A hose-proof stepper motor, built 20,000 times a year, needs a front cap that bolts it to a machine and carries its output bearing. Measured inward from the mounting face, it meets a plate with a 22 mm pilot bore (-0.05 on the pilot, 2 mm high) and M3 screws on a 31 mm square, 4 mm deep; a 5×15×5 mm shaft seal; a 16×5 mm bearing from 5.6 mm, carrying 52 N sideways and 20 N forward; and the stator's end at 9.6 mm, with a 26 H6 bore, a 0.06 mm air gap inside it, and M3 tie screws, set in thread sealant, on the same square ending at 4.7 mm. Round the bore stands an octagonal insulator, 27.5 mm inside, 37.8 mm across flats, reaching to 3.8 mm, with a 1.6 mm key that reaches to 7.1 mm and ends at x -10.9, y 17.4; outside it, a gasket 0.8 mm thick has a 40.7 mm square bead that needs 1.2 mm.

The air gap rules this part: bearing and stator bore must share an axis within hundredths of a millimetre. The cap therefore enters the bore by 1.5 mm with a 25.99 mm spigot, turned in the same chucking as the 16 H6 bearing seat.

It is die-cast in aluminium A380, which suits 20,000 a year, with 0.5 degrees of draft outside, 2.5 degrees in the room for the insulator, 1.5 degrees on the bearing boss inside it and in the keyway, and 0.3 mm of stock on machined faces. A 2 mm web with a 13.4 mm bore separates seal and bearing and touches only the bearing's outer ring.

Four corner lands seat on the iron and fix the joint at 0.8 mm. A channel 0.4 mm deep beside them gives the bead its 1.2 mm. Mounting and tie screws share four M3 through holes, as there is one hole square for both. These holes open inside the gasket, so the sealant on the tie screws must shut them against water. A keyway with 0.2 mm play takes the key. The flange face is relieved by 0.5 mm inside a 33 mm circle.

The model, in CadQuery:

```python
"""Front cap."""

import math
import cadquery as cq

FRAME = 42.2  # NEMA 17 flange
CAP_CORNER_D = 54
FRONT_L = 8.8
JOINT = 0.8  # gap that each gasket fills
HOLE_PITCH = 31  # NEMA 17 mounting holes
HOLE_CHAMFER_D = 3.4
PILOT_D = 21.98  # NEMA 17 pilot, 22 -0.05
PILOT_H = 2
RELIEF_D = 33
RELIEF_DEPTH = 0.5
OUTER_DRAFT = 0.5  # on the caps' sides
INNER_DRAFT = 2.5
BOSS_DRAFT = 1.5
CAST_R = 0.8
STOCK = 0.3  # on faces that are machined
POCKET_AF = 38.4
POCKET_CORNER_R = 1.7
FRONT_WALL = 3.5
LAND_W = 36.8  # the four lands that seat on the iron
LAND_D = 45.6
CHANNEL_W = 40.9  # outer wall of the channel for the gasket's bead
CHANNEL_D = 50
CHANNEL_DEPTH = 0.4
SPIGOT_IN = 1.5  # how far the bearing boss enters the stator's bore
SPIGOT_L = 1.75  # its root lies clear of the iron, and the turning tool clear of the lands
SPIGOT_PLAY = 0.01
KEYWAY_PLAY = 0.2  # round the insulator's key
KEYWAY_DEPTH = 4
SHOULDER_D = 13.4  # bore before the front bearing
LEAD_IN = 0.3
SHEET = 0.5
STATOR_SHEETS = 60
BORE_D = 26
POLES = 8
YOKE_R = 18.8  # from the axis to the back of the slots
CORE_SHEETS = 23
MAGNET_T = 2
SPACER_T = 1.5
BEARING_D = 16
BEARING_W = 5
SEAL_D = 15
SEAL_W = 5
SEAL_SUNK = 0.6
LINER = 0.62  # the insulator's thinnest wall
KEY_W = 1.6  # clocks the cap
KEY_R = 20
KEY_OFFSET = 4.6  # beside a screw
SCREW_D = 3
STACK_L = STATOR_SHEETS * SHEET
STACK_FRONT = FRONT_L + JOINT
CORE_L = CORE_SHEETS * SHEET
ROTOR_L = 2 * CORE_L + MAGNET_T
ROTOR_FRONT = STACK_FRONT + (STACK_L - ROTOR_L) / 2
FRONT_BEARING = ROTOR_FRONT - SPACER_T - BEARING_W
SEAL_FACE = SEAL_SUNK - PILOT_H
SPIGOT_D = BORE_D - SPIGOT_PLAY
HALF_POLE = 180 / POLES


def lean(height, angle):
    return height * math.tan(math.radians(angle))


def frame_outline(width, corner_d):
    """A square whose corners lie on a circle."""
    return cq.Sketch().rect(width, width).circle(corner_d / 2, mode="i")


def revolved(points):
    """A ring or disc from its half section, (radius, height)."""
    return cq.Workplane("XZ").polyline(points).close().revolve(360, (0, 0, 0), (0, 1, 0))


def keyway():
    """Room for the insulator's key, beside an upper screw."""
    length = KEY_R - YOKE_R + LINER / 2 + 4 * KEYWAY_PLAY
    return (
        cq.Workplane("XY", origin=(0, 0, STACK_FRONT + STOCK))
        .transformed(rotate=(0, 0, 135))
        .center(KEY_R + KEYWAY_PLAY - length / 2, -KEY_OFFSET)
        .rect(length, KEY_W + 2 * KEYWAY_PLAY)
        .extrude(-KEYWAY_DEPTH, taper=BOSS_DRAFT)
    )


def cap_room(top, wall):
    """The room for the coil heads, round the bearing boss."""
    across_flats = POCKET_AF + 2 * lean(top - FRONT_L, INNER_DRAFT)
    mouth = (
        cq.Sketch()
        .regularPolygon(across_flats / 2 / math.cos(math.radians(HALF_POLE)), POLES, HALF_POLE)
        .vertices()
        .fillet(POCKET_CORNER_R)
    )
    boss_r = SPIGOT_D / 2 + STOCK
    boss = cq.Solid.makeCone(boss_r + lean(top - wall, BOSS_DRAFT), boss_r, top - wall, cq.Vector(0, 0, wall))
    return (
        cq.Workplane("XY", origin=(0, 0, top))
        .placeSketch(mouth)
        .extrude(wall - top, taper=INNER_DRAFT)
        .cut(cq.Workplane(obj=boss))
        .faces("<Z")
        .edges()
        .fillet(CAST_R)
        .union(keyway())
    )


seal_r, pilot_r, relief_r, web = SEAL_D / 2, PILOT_D / 2, RELIEF_D / 2, SEAL_FACE + SEAL_W
seat_r, spigot_r, corner_r = BEARING_D / 2, SPIGOT_D / 2, CAP_CORNER_D / 2
parting, land = FRONT_L + STOCK, STACK_FRONT
top = land + SPIGOT_IN

# drafted sides, between the flange face and the joint face
cap = (
    cq.Workplane("XY", origin=(0, 0, parting))
    .rect(FRAME, FRAME)
    .extrude(-parting, taper=OUTER_DRAFT)
    .intersect(revolved([(0, 0), (corner_r - lean(parting, OUTER_DRAFT), 0), (corner_r - lean(STOCK, OUTER_DRAFT), FRONT_L), (0, FRONT_L)]))
)

# gasket channel, lands and bearing boss
channel = cq.Workplane("XY", origin=(0, 0, FRONT_L - CHANNEL_DEPTH))
cap = (
    cap.cut(channel.placeSketch(frame_outline(CHANNEL_W, CHANNEL_D)).extrude(CHANNEL_DEPTH + JOINT))
    .union(channel.placeSketch(frame_outline(LAND_W, LAND_D)).extrude(CHANNEL_DEPTH + JOINT + STOCK))
    .union(cq.Workplane("XY", origin=(0, 0, FRONT_L)).circle(POCKET_AF / 2 - 2).extrude(top + STOCK - FRONT_L))
    .cut(cap_room(top + STOCK, FRONT_WALL))
)

# faces of the lands and spigot
cap = cap.cut(revolved([
    (0, top), (spigot_r - LEAD_IN, top), (spigot_r, top - LEAD_IN), (spigot_r, top - SPIGOT_L), (spigot_r + 2, top - SPIGOT_L),
    (spigot_r + 2, land), (FRAME, land), (FRAME, top + 1), (0, top + 1),
]))

# relief and pilot
cap = cap.cut(revolved([(0, 0), (relief_r, 0), (relief_r - RELIEF_DEPTH, RELIEF_DEPTH), (0, RELIEF_DEPTH)]))
cap = cap.union(revolved([
    (0, -PILOT_H), (pilot_r - LEAD_IN, -PILOT_H), (pilot_r, LEAD_IN - PILOT_H), (pilot_r, RELIEF_DEPTH), (0, RELIEF_DEPTH),
]))

# seal bore, shoulder and bearing seat
cap = cap.cut(revolved([
    (0, -PILOT_H), (seal_r + SEAL_SUNK, -PILOT_H), (seal_r, SEAL_FACE), (seal_r, web),
    (SHOULDER_D / 2 - lean(FRONT_BEARING + STOCK - web, INNER_DRAFT), web),
    (SHOULDER_D / 2 - lean(STOCK, INNER_DRAFT), FRONT_BEARING),
    (seat_r, FRONT_BEARING), (seat_r, top - LEAD_IN), (seat_r + LEAD_IN, top), (0, top),
]))

# screw holes, chamfered at the flange face
result = (
    cap.copyWorkplane(cq.Workplane(cq.Plane((0, 0, 0), (1, 0, 0), (0, 0, -1))))
    .rarray(HOLE_PITCH, HOLE_PITCH, 2, 2)
    .cskHole(SCREW_D, HOLE_CHAMFER_D, 90)
)
```
